- Keeps card dust out of a telescopic column, where rollers run on the inner tube.
- Sits on the rim of the outer tube: 120 mm square, 5 mm wall, corner radius 8.
- The inner tube slides through it by 300 mm, at 20 mm/s. It is 99 mm square, chromed and lightly oiled.
- An oiled felt lies just below, inside the outer tube. Nothing stands under it: it is stuck to this part.
- With the column down, a steel plate stops 27 mm above the rim. A finger caught there must still find 25 mm.
- It must not hold the column back.
- 50 a year.

A finger decides the material. Any firm wiper more than 2 mm thick would eat into the 25 mm that must remain, and a 2 mm lip would hardly wipe. Open-cell urethane foam can be 12 mm thick and still crush nearly flat under a finger.

The outline follows the rim, 120 mm square with 8 mm corners. The opening is 97 mm across, so the foam presses on each face of the tube by 1 mm. A bite of 0.2 mm would be too little to keep dust out: foam cut by laser and stuck on by hand can lie 0.5 mm off, which would leave a gap of 0.3 mm along one face. With 1 mm, the foam still presses there by 0.5 mm, and foam this soft still drags little.

It is cut by laser as a plain collar, with no lip to mould. It sticks to the 5 mm rim, and the felt hangs from the rest of its underside, so the adhesive covers all of it.

The part in CadQuery (millimetres):

```python
"""Column wiper."""

import cadquery as cq

COLUMN = 120
WIPER_T = 12
WIPER_BITE = 1  # on each face; the collar can lie 0.5 off
SLIDER_TUBE = 100
SLIDER = 99
TUBE_CORNER = 8


def slider(length, inset=0):
    tube = (
        cq.Workplane("XY")
        .rect(SLIDER_TUBE - 2 * inset, SLIDER_TUBE - 2 * inset)
        .extrude(length)
        .edges("|Z")
        .fillet(TUBE_CORNER - inset)
    )
    flats = (
        cq.Workplane("XY")
        .rect(SLIDER - 2 * inset, SLIDER - 2 * inset)
        .extrude(length)
    )
    return tube.intersect(flats)


size = COLUMN
corner = TUBE_CORNER
t = WIPER_T

collar = (
    cq.Workplane("XY")
    .rect(size, size)
    .extrude(t)
    .edges("|Z")
    .fillet(corner)
    .cut(slider(t, WIPER_BITE))
)

result = collar
```
